People hit emergency stop buttons hard. On this robot the button sits in a thin plastic panel, which must not take the blow. Positions are from the robot's centre toward its end; heights are from the floor.

- Two chassis bosses, 96 mm high and 18 mm across at the top, with M5 threads at 385 mm, 42 mm apart across the robot.
- Panel: 3 mm thick, its back at 405 mm. The button's 22 mm neck passes through it 115 mm high, midway between the bosses, and its nut clamps panel and part together.
- Contact block behind the nut: 30 mm wide, 28 mm high, reaching 40 mm inward.
- Blow: taken as 250 N, straight inward.
- Indoor use, reached by hands during service.
- Two per robot, 1,000 a year.

An angle of 2.5 mm S235 does this: the foot stands on the bosses and the upright backs the panel.

The blow bends the upright just above the foot. 250 N × 16.5 mm on a section 56 mm wide gives 4.1 Nm / 58 mm³ = 71 MPa. The foot bends more across its two screw holes, where 45 mm of width is left: 250 N × 17.75 mm gives 4.44 Nm / 46.9 mm³ = 95 MPa, safely below the yield of 235 MPa. The foot runs back to 372 mm, but a boss may end at 376 mm, 9 mm behind the screws. Over that edge the blow pulls on the screws with 250 N × 19 mm / 9 mm = 530 N, or 265 N each, which is little for an M5, so the foot cannot tip inward.

The contact block hangs low between the two screws. Its sides are at ±15 mm and the M5 heads begin at 16.75 mm, so both fit.

The 22.4 mm button hole begins 2.8 mm above the bend. Cut beforehand, it would be pulled out of round, so it is drilled after bending. The foot's holes are laser-cut. The bracket is tumbled, because hands come near it, and zinc-plated.

The model, in build123d:

```python
"""Stop bracket."""

from collections import namedtuple
from functools import cache
from build123d import *

SIDES = LEFT, RIGHT = (-1, 1)
UP, DOWN = (0, 0, 1), (0, 0, -1)
PANEL_WALL = 3
STOP_Y = 195
STOP_Z = 115
STOP_FLOOR = 408
DOME_TOP = 96
BRACKET_T = 2.5
STOP_BRACKET_W, STOP_FOOT, STOP_SCREWS = 56, 372, (385, 42)
THREAD_PITCH = {3: 0.5, 4: 0.7, 5: 0.8, 6: 1, 8: 1.25, 10: 1.5, 12: 1, 16: 1, 22: 1.5}
CLEARANCE_HOLE = {3: 3.4, 4: 4.5, 5: 5.5, 6: 6.6, 8: 9, 10: 11}
Bore = namedtuple("Bore", "at along kind d depth blind mouth")


def bores(kind, points, z, d, depth, along=DOWN, blind=False, mouth=0):
    """Holes that start at points in the plane z, or at points in space where z is None."""
    return [Bore(tuple(p) if z is None else (*p, z), tuple(along), kind, d, depth, blind, mouth) for p in points]


def clear(points, z, size, depth, along=DOWN):
    return bores("drill", points, z, CLEARANCE_HOLE[size], depth, along)


def run_out(hole):
    """Diameter and depth of what the drill leaves under a blind thread or a blind reamed hole."""
    if hole.kind == "tap":
        pitch = THREAD_PITCH[hole.d]
        return round(hole.d - pitch + 0.001, 1), hole.depth + 3 * pitch
    return round(hole.d - 0.3, 1), hole.depth + 0.5


@cache
def hole_form(hole):
    r = hole.d / 2
    points = [(0, 0.1), (hole.mouth / 2, 0.1), (hole.mouth / 2, 0), (r, r - hole.mouth / 2)] if hole.mouth else [(0, 0.1), (r, 0.1)]
    if hole.blind and hole.kind != "drill":
        core, deep = run_out(hole)
        points += [(r, -hole.depth), (core / 2, -hole.depth), (core / 2, -deep), (0, -deep)]
    else:
        deep = hole.depth + (0 if hole.blind else 0.5)
        points += [(r, -deep), (0, -deep)]
    with BuildPart() as form:
        revolve(outline(points, Plane.XZ), Axis.Z)
    return form.part


def drill(holes):
    """Takes the holes out of the part that is being built."""
    forms = [mouth_of(h) * hole_form(h._replace(at=None, along=None)) for h in holes]
    add(forms, mode=Mode.SUBTRACT, clean=False)


def at(point, z=UP, x=None):
    return Plane(origin=point, x_dir=x, z_dir=z).location


def mouth_of(hole):
    return at(hole.at, -Vector(hole.along))


def outline(points, plane=Plane.XY):
    """A polygon; a third number rounds that corner."""
    with BuildSketch(plane) as sketch:
        Polygon(*[p[:2] for p in points], align=None)
        for x, y, r in (p for p in points if len(p) == 3):
            fillet(sketch.vertices().sort_by_distance((x, y, 0))[0], r)
    return sketch.sketch


def bent_strip(points, thickness, plane):
    """The section of sheet with one square bend, from its middle line; the inside radius is one thickness."""
    start, knee, end = (Vector(*p) for p in points)
    u, v = ((p - knee).normalized() * thickness / 2 for p in (start, end))
    corners = [(start + v,), (knee + u + v, thickness), (end + u,), (end - u,), (knee - u - v, 2 * thickness), (start - v,)]
    return outline([(p.X, p.Y, *r) for p, *r in corners], plane)


STOP_SPOTS = [(STOP_SCREWS[0], STOP_Y + s * STOP_SCREWS[1] / 2) for s in SIDES]


def on_dome(heel, face, top, thickness):
    """The middle line of an angle that stands on the chassis bosses."""
    return [(heel, DOME_TOP + thickness / 2), (face - thickness / 2, DOME_TOP + thickness / 2), (face - thickness / 2, top)]


STOP_LINE = on_dome(STOP_FOOT, STOP_FLOOR - PANEL_WALL, STOP_Z + 19, BRACKET_T)
STOP_FOOT_HOLES = clear([(STOP_Y - y, x) for x, y in STOP_SPOTS], DOME_TOP + BRACKET_T, 5, BRACKET_T)
STOP_EYE = bores("drill", [(0, STOP_FLOOR - PANEL_WALL, STOP_Z)], None, 22.4, BRACKET_T, (0, -1, 0))  # 22 mm panel hole
line = STOP_LINE
width = STOP_BRACKET_W
thickness = BRACKET_T
holes = STOP_FOOT_HOLES + STOP_EYE

with BuildPart() as part:
    extrude(bent_strip(line, thickness, Plane.YZ), amount=width / 2, both=True)
    drill(holes)

result = part.part
```
